Two soft pads, one at each side, press a touch display forward against its panel in a classroom robot, 200 pads a year. From the centre of the display's back, the glass reaches 52.75 mm to each side and 33.6 up and down, while the rigid frame behind it has an opening that reaches 38 to each side; frame and glass are 2 mm apart when screwed together. The pads must take up the tolerances of both, stay in place while the frame is turned over for fitting, and give evenly under a 20 N finger press.

Between the frame's opening and the edge of the glass there is a band 14.75 mm wide at each side. A strip 12 × 60 mm fits it with 2.75 mm to spare across, enough for placing it by hand.

The foam is 3 mm thick and is squeezed to 2 mm. That third of its thickness takes up print and glass tolerances while the display stays pressed. A 20 N finger press in the middle adds only 20 / (2 × 720) = 0.014 MPa over the two strips. Near one side a single strip takes nearly all of it, 20 / 720 = 0.028 MPa. If the foam pushes back with less than that, the display tilts there and doesn't give evenly, so the need is missed as long as any soft foam will do. The foam must be specified to press with at least 0.04 MPa when squeezed to 2 mm: that is 0.04 × 720 = 29 N a strip, more than the finger's 20 N, and the glass stays on the panel.

Self-adhesive sheet keeps the strip on the frame while it is turned over. It is laser-cut, which needs no tool for 200 pieces a year, and its corners are rounded by 2 mm so that they don't lift. The foam must be free of chlorine, such as polyurethane: PVC and neoprene give off hydrogen chloride under the laser.

The model, in OpenSCAD:

```openscad
// Foam pad, before it is squeezed. The origin is the middle of the face on the frame, 46 mm to one side of the display's centre; Z points to the display.

$fn = 96;

PAD = [12, 60, 3];
PAD_R = 2;
thickness = PAD[2];

module pad() {
    linear_extrude(thickness)
        offset(r = PAD_R)
            square([PAD[0] - 2 * PAD_R, PAD[1] - 2 * PAD_R], center = true);
}

pad();
```
